- A pool robot is lifted by a grip at its nose. This part forms the finger pocket behind the grip and keeps the pump, which draws the hull down by up to 3 kPa, from sucking through it.
- Datum, mm: x from the centreline, y rearward from the front axle, z from the floor.
- The mouth in the shell's nose spans x ±60.5, z 150 to 183.5. The nose's inner face leans from (y −51, z 150) to (−43, 184).
- Above, the deck's opening is 121 wide and ends at y 4; the deck's underside is near z 214.
- Shell pads face down at z 183.6, at (±80, −11). Screws of 3.5 mm pass up through them into the deck.
- The shell leaves x ±65.5 for the pocket.
- Two cheeks of the shell, at x ±62.2, close the grip's ends against the suction. Their lower edge is at z 183.9, their rear edge near y −23.
- Air caught under the deck must get out, and water must drain when the robot is lifted level.
- Chlorinated water and sun; 50,000 a year.

A one-piece trough separates the pocket from the hull. It is visible and sunlit, so it is moulded in ASA, with a 2.4 mm floor and drafted side walls of 2 to 2.7 mm.

The floor climbs from about z 151 at the mouth, at 28 degrees over most of its length, so water runs out forward. It then curves up into the rear wall behind the fingers. Up to z 183.6 the front edges follow the nose's inner face closely; above that they stand about 0.4 mm behind the shell's cheeks. The top stops 0.2 mm under the deck. That leaves narrow gaps for the suction without the part jamming.

Two ears, 2.5 mm thick with 3.9 mm holes, lie against the shell's pads. The screws that hold the deck therefore hold the scoop too.

Each side wall has two slots of 7 × 2.5 mm at z 206.5 to 209, close under the deck where the air collects. They need a slide on each side of the mould.

CAD program (CadQuery, mm):

```python
"""Handle scoop."""

from math import hypot
import cadquery as cq

SIDES = (1, -1)
WALL = 2.5
HIGH, FAR = 260, 400  # beyond the product, for cutting bodies
CLEAR = 3.9
CROWN_HALF, SHOULDER_RUN = 135, 9
CROWN = [(-50, 214, 16, 3.3, 0, 122), (-15, 216.5, 16, 3.3, 0, 122), (20, 217.5, 17, 3.3, 1, 120), (55, 217.5, 18, 3.4, 5, 117), (90, 216.5, 19, 3.4, 8, 114),
         (125, 214, 21, 3.4, 8.5, 112), (160, 210, 23.5, 3.2, 7, 109), (195, 203, 25, 2.8, 4, 106), (230, 193.5, 26, 2.4, 1, 103), (265, 181.5, 27, 2, 0, 102),
         (300, 167, 28, 2, 0, 102)]


def across():
    """A (y, z) workplane for bodies drawn across the robot."""
    return cq.Workplane("YZ", origin=(-FAR, 0, 0))


def tapered(*levels):
    """A body as wide as the scoop, through levels of (z, growth)."""
    right = [(SCOOP_HALF + by, z) for z, by in levels]
    left = [(-x, z) for x, z in reversed(right)]
    return cq.Workplane("XZ", origin=(0, 100, 0)).polyline(right + left).close().extrude(200)


def crown_height(x, row):
    _, top, fall, fullness, step, at = row
    t = min(max((abs(x) - at + SHOULDER_RUN) / (2 * SHOULDER_RUN), 0), 1)
    return top - fall * (abs(x) / CROWN_HALF) ** fullness - step * t * t * (3 - 2 * t)


def sky(inset=0):
    """All that lies over the domed top with its two shoulders."""
    stations = (0, 25, 50, 72, 94, 102, 106.5, 111, 115.5, 120, 128, 158)
    parameters = [-s for s in stations[:0:-1]] + list(stations)
    sections = []
    for k, row in enumerate(CROWN):
        before, after = CROWN[max(k - 1, 0)], CROWN[min(k + 1, len(CROWN) - 1)]
        half = []
        for x in (0, 25, 50, 72, *(row[5] + d for d in (-17, -9, -4.5, 0, 4.5, 9, 17)), 158):
            slope = crown_height(x + 0.5, row) - crown_height(x - 0.5, row)
            along = (crown_height(x, after) - crown_height(x, before)) / (after[0] - before[0])
            shift = inset * hypot(1, slope, along) / (1 + slope ** 2)
            half.append((x + slope * shift, crown_height(x, row) - shift))
        points = [(-x, z) for x, z in half[:0:-1]] + half
        section = (
            cq.Workplane("XZ", origin=(0, row[0], 0))
            .spline(points, parameters=parameters)
            .lineTo(points[-1][0], HIGH)
            .lineTo(points[0][0], HIGH)
            .close()
        )
        sections.append(section.val())
    return cq.Workplane(obj=cq.Solid.makeLoft(sections))


SEAT_Z = 186
SEAT_SLOPE = -0.148
HANDLE_BACK = 4
SCOOP_HALF = 60.7
SCOOP_VENTS = [(y + 3.5, 207.75) for y in (-15.5, -6)]
DECK_SCREWS = [(s * 80, -11) for s in SIDES]
PAD_UNDER = 4


def seat_z(y):
    return SEAT_Z + SEAT_SLOPE * y


SCOOP_FLOOR = [(-43, 152.6, 20), (-4.5, 173, 34)]
SCOOP_WALL, SCOOP_EAR = 2.4, seat_z(DECK_SCREWS[0][1]) - PAD_UNDER
SCOOP_NOSE = [(-50.7, 150.2), (-49.4, 153), (-48.7, 155), (-46.4, 163), (-44.5, 172), (-42.7, SCOOP_EAR)]  # close behind the shell's nose


def scoop_side(by=0):
    """All that lies above the scoop's floor, lowered by a wall."""
    floor = [(y, z) for y, z, _ in SCOOP_FLOOR]
    side = across().polyline([(-80, 144), *floor, (HANDLE_BACK + 4.25, 233), (-80, 233)]).close()
    if by:
        side = side.offset2D(by, "intersection")
    body = side.extrude(2 * FAR)
    for y, z, r in SCOOP_FLOOR:
        body = body.edges("|X").edges(cq.selectors.NearestToPointSelector((0, y, z))).fillet(r + by)
    return body


top = 217
nose = (
    across()
    .polyline([(SCOOP_NOSE[0][0], 140), *SCOOP_NOSE, (-22.6, SCOOP_EAR), (-22.2, top), (-22.2, HIGH), (-FAR, HIGH), (-FAR, 140)])
    .close()
    .extrude(2 * FAR)
)
vents = across().pushPoints(SCOOP_VENTS).rect(7, 2.5).extrude(2 * FAR)

scoop = (
    scoop_side(SCOOP_WALL)
    .intersect(tapered((140, 2.2), (SCOOP_EAR, 2.8), (top, 2.4)))
    .cut(scoop_side().intersect(tapered((140, -0.3), (HIGH, 0.9))))
    .cut(nose)
    .cut(sky(WALL + 0.2))
    .cut(vents)
)

for x, y in DECK_SCREWS:  # ears
    side = x / abs(x)
    inner = side * (SCOOP_HALF + 1.5)
    ear = (
        cq.Workplane("XY", origin=(0, 0, SCOOP_EAR - WALL))
        .moveTo(inner, y - 6)
        .lineTo(x, y - 6)
        .threePointArc((x + side * 6, y), (x, y + 6))
        .lineTo(inner, y + 6)
        .close()
        .moveTo(x, y)
        .circle(CLEAR / 2)
        .extrude(WALL)
    )
    scoop = scoop.union(ear)

result = scoop
```
